Design the side rail of one section in a folding lamp wing; 80 a year, one drilling for left and right.

Measure along the rail from its lower hinge. There a solid aluminium tongue, 71.4 × 21.4 mm, reaches up to 155 mm. It has M6 threads in its back edge at 58, 84, 112 and 138 mm; the last two also hold a flat bar. A second bar needs M6 fixings in the rail's back at 422 and 448 mm. The hinge below sweeps a 30 mm radius.

At 560 mm the next tongue, 21.4 mm thick with a 35.7 mm head radius, turns on a 20 mm pin. It folds 60° forward; just past straight, its 50 mm tail stops on the rail's front side. Actuator studs of 16 mm pass through at 385 and 430 mm, 27 mm forward of the centre line. An actuator can put 5 kN on a stud or on the pin. The one at 385 mm turns this section about its lower hinge, on a lever of up to 205 mm. Keep it light. Outdoors.

I saw the rail from 80 × 30 × 4 mm box tube in 6063-T6. Its inside is 72 × 22 mm, so the lower tongue slides in with 0.6 mm of play, and the same 22 mm gap takes the next tongue at the top. The hinge fork is milled from its own walls.

The tube starts at 42 mm, 12 mm clear of the hinge below. From 524 mm the narrow walls are cut away, because the next tongue swings forward through the front one and its head all but rubs on the back one. Below that, the front wall stops the tail. The two broad walls remain as cheeks 60 mm wide.

At their foot, a 5 kN side force 36 mm away gives 180 N m. Two cheeks of 4 × 60 mm have 4,800 mm³, so the stress is 38 MPa.

The rail bends harder at the 385 mm stud. There 5 kN on a 205 mm lever gives up to 1,025 N m. Less the stud hole, the box has 10,700 mm³, so the stress is 96 MPa. 6063-T6 yields at about 170 MPa.

The back wall has four 6.6 mm holes over the tongue's threads, and two countersunk 9 mm holes for M6 rivet nuts. The stud holes pass both broad walls.

The model, in CadQuery:

```python
"""Upper rail. x runs along it from its lower hinge, y forward."""

import cadquery as cq

BOTH = (-1, 1)
CLEAR = {3: 3.4, 4: 4.5, 5: 5.5, 6: 6.6, 8: 9, 10: 11, 12: 13.5, 16: 17.5}
RIVET_HOLE, RIVET_SINK = {5: 7, 6: 9}, {5: 9, 6: 11}  # for countersunk rivet nuts, by thread
SECTION = 560
RAIL_W = 80
RAIL_T = 30
RAIL_WALL = 4
RAIL_START = 42
CHEEK_R, CHEEK_NECK, CHEEK_FILLET = 30, 36, 5.5
TONGUE_SCREW_Z = (58, 84)
PIN_D = 20
BAR_W = 50
BAR_DZ = 155
BAR_SCREW = 13
TORQUE_BAR_W = 100
STUD_SHANK = 16
HEAD_STUDS = (None, (5, 210), (27, 385), (12, 400))  # where the case of each section's actuator hangs on it
ROD_STUDS = ((-10, 185), (25, 290), (27, 255), (27, 430))  # where its rod ends: on the lowest section itself, then on the section below

BAR_Z = (SECTION / 2 - BAR_DZ, SECTION / 2 + BAR_DZ)
BAR_SCREW_Z = [z + s * BAR_SCREW for z in BAR_Z for s in BOTH]
TORQUE_BAR_SCREWS = [y + s * BAR_SCREW for y in (BAR_W - TORQUE_BAR_W, 0) for s in BOTH]  # on the lowest section only, from 435 mm
RAIL_NUT_Z = ([BAR_Z[1] + y for y in TORQUE_BAR_SCREWS], *[BAR_SCREW_Z[2:]] * 3)
RAIL_STUDS = (ROD_STUDS[:2], (HEAD_STUDS[1], ROD_STUDS[2]), (HEAD_STUDS[2], ROD_STUDS[3]), (HEAD_STUDS[3],))
section = 2

neck = SECTION - CHEEK_NECK
fork = (
    cq.Workplane("XY")
    .moveTo(0, -RAIL_W)
    .lineTo(neck, -RAIL_W)
    .lineTo(neck, -CHEEK_R)
    .lineTo(SECTION, -CHEEK_R)
    .threePointArc((SECTION + CHEEK_R, 0), (SECTION, CHEEK_R))
    .lineTo(neck, CHEEK_R)
    .lineTo(neck, RAIL_W)
    .lineTo(0, RAIL_W)
    .close()
    .extrude(RAIL_T, both=True)
    .edges("|Z")
    .edges(cq.selectors.BoxSelector((neck - 1, -CHEEK_R - 1, -1), (neck + 1, CHEEK_R + 1, 1)))
    .fillet(CHEEK_FILLET)
)

top = cq.Workplane("XY", origin=(0, 0, RAIL_T / 2))
front = cq.Workplane("XZ", origin=(0, -RAIL_W / 2, 0))

rail = (
    cq.Workplane("YZ", origin=(RAIL_START, 0, 0))
    .rect(RAIL_W, RAIL_T)
    .rect(RAIL_W - 2 * RAIL_WALL, RAIL_T - 2 * RAIL_WALL)
    .extrude(SECTION + CHEEK_R + 1 - RAIL_START)
    .intersect(fork)
    .copyWorkplane(top)
    .pushPoints([(SECTION, 0)])
    .hole(PIN_D, RAIL_T)
    .copyWorkplane(top)
    .pushPoints([(z, x) for x, z in RAIL_STUDS[section]])
    .hole(STUD_SHANK, RAIL_T)
    .copyWorkplane(front)
    .pushPoints([(z, 0) for z in (*TONGUE_SCREW_Z, *BAR_SCREW_Z[:2])])
    .hole(CLEAR[6], RAIL_WALL)
    .copyWorkplane(front)
    .pushPoints([(z, 0) for z in RAIL_NUT_Z[section]])  # rivet nuts
    .cskHole(RIVET_HOLE[6], RIVET_SINK[6], 90, RAIL_WALL)
)

result = rail
```
